A drone lands on two skid tubes with a soft foam sleeve near each end. The sleeves must not creep along the tube when it slides over the ground. One of these parts sits at each end of every sleeve, eight to an aircraft, 48,000 a year.

- Tube: carbon fibre, 12 mm outside, smooth; it must not be drilled here.
- Sleeve: 24 mm outside, 64 mm long, its end faces level with this part's outer face. The foam can be moulded to suit this part's shape.
- The sleeve alone should touch the ground.
- Load: 26 N along the tube, from a 37 N landing on one foot at a friction of 0.7.
- Grass, grit, sun; seen from outside, so colour matters.

With no hole allowed in the tube, the ring is bonded on. Its bore is 12.04 mm at the narrow end and 8.5 mm long, which gives about 320 mm² of adhesive. The 26 N then shears it with only 0.08 MPa.

That length comes from a spigot, 14.6 mm across and 7 mm long, which reaches into the sleeve and gives the foam something to grip. A flange 19 mm across and 1.5 mm thick holds the sleeve's end. Its radius is 2.5 mm less than the foam's, so it doesn't touch flat ground.

Moulded ABS suits the number and takes its colour right through, but it fades and turns brittle in the sun. The ring must be moulded in ASA instead, which stands the sun and shrinks about as much, so the mould's sizes stay as they are. The mould parts at the flange's outer face, the spigot tapers slightly, and a chamfer in the bore helps the ring onto the tube.

The model, in OpenSCAD:

```openscad
// Foot ring.

$fn = 96;

SKID_D = 12;
FOOT_RING_D = 19;
FOOT_RING_T = 1.5;
FOOT_SPIGOT_D = 14.6;
FOOT_SPIGOT = 7;

LEAD_IN = 0.3;

bore = SKID_D / 2 + 0.02;

// A body of revolution about Z from (radius, height) corners.
module turned(profile) {
    rotate_extrude() polygon(profile);
}

turned([
    [bore + 0.1, 0],
    [FOOT_RING_D / 2 - 0.03, 0],
    [FOOT_RING_D / 2 - 0.06, -FOOT_RING_T],
    [FOOT_SPIGOT_D / 2, -FOOT_RING_T],
    [FOOT_SPIGOT_D / 2 - 0.12, -FOOT_RING_T - FOOT_SPIGOT],
    [bore + LEAD_IN, -FOOT_RING_T - FOOT_SPIGOT],
    [bore, LEAD_IN - FOOT_RING_T - FOOT_SPIGOT]
]);
```
